If a user drops a sample plate, 1 ml runs into the bowl of the deck. It must not get between the deck and the metal frame below, because the electrics are underneath. The bowl is also wiped with 70% ethanol.

The frame's top is flat, and the deck's flat underside stands 1 mm above it. The underside is flat only within 41 mm of the middle of the sample block; further out it rises with the bowl's wall. Coordinates are from the middle of the sample block. The deck's opening has 2 mm corner radii and these corners: (15, -30), (15, -25), (30, -25), (35, -14), (35, -6), (27, 0), (27, 25), (2, 25), (-3, 31), (-19, 31), (-35, 15), (-35, 4), (-28, -4), (-28, -25), (-15, -25), (-15, -30).

Keep the opening clear. The frame measures 110 x 82 mm, but its corners are cut away beyond x = ±39 and y = ±28. The deck goes on last, from above. We build 1,000 instruments a year, with one seal each.

The gap to close is 1 mm high and follows an irregular opening, so a flat ring of closed-cell foam is the simplest seal. Open cells would soak up the spill and pass it on.

The foam is 1.5 mm thick. The deck squeezes it to 1 mm, by a third, which takes up unevenness in the moulded deck.

The inner edge follows the deck's opening, so no foam stands in the bowl and no ledge under the deck collects liquid. The ring is 4 mm wide, well over twice its thickness, so it does not fold over when the deck comes down. At that width it still lies wholly on the frame's flat top, inside the cut-away corners. At a few corners its outer edge passes the deck's flat underside, by up to 2 mm at (30, -25). Even there, over 2 mm of its width is squeezed by the full third, so the ring stays closed all round.

A steel-rule die cuts the whole outline from self-adhesive sheet in one stroke. The adhesive holds the ring on the frame until the deck is fitted.

The model, in build123d:

```python
"""Bowl seal. Closed-cell foam, squeezed by a third between deck and clamp frame, so that spills stay in the bowl"""

from build123d import *

XY = Plane.XY
CUT = Mode.SUBTRACT


def pad(sketch, plane, start, end, taper=0, mode=Mode.ADD):
    """Extrudes a sketch on one of the three main planes, from start to end along the third axis."""
    axis = Vector(*map(abs, plane.z_dir))
    solid = extrude([f if f.normal_at().Z > 0 else -f for f in sketch.faces()], abs(end - start), taper=taper, mode=Mode.PRIVATE)
    if (end - start) * axis.dot(plane.z_dir) < 0:
        solid = solid.mirror(XY)
    return add(Pos(axis * start) * plane.location * solid, mode=mode)


def prism(plane, start, end, *corners, r=0, taper=0, mode=Mode.ADD):
    """Extrudes a polygon, or the rectangle between two corners; r rounds it."""
    if len(corners) == 2:
        (a, b), (c, d) = corners
        corners = (a, b), (c, b), (c, d), (a, d)
    with BuildSketch() as outline:
        Polygon(*corners, align=None)
        if r:
            fillet(outline.vertices(), r)
    return pad(outline.sketch, plane, start, end, taper, mode)


LOBE = [(15, -30), (15, -25), (30, -25), (35, -14), (35, -6), (27, 0), (27, 25), (2, 25), (-3, 31), (-19, 31), (-35, 15), (-35, 4), (-28, -4), (-28, -25), (-15, -25), (-15, -30)]

with BuildPart() as seal:
    with BuildSketch():
        Polygon(*LOBE, align=None)
        offset(amount=4)
    extrude(amount=1.5)
    prism(XY, 0, 1.5, *LOBE, r=2, mode=CUT)

result = seal.part
```
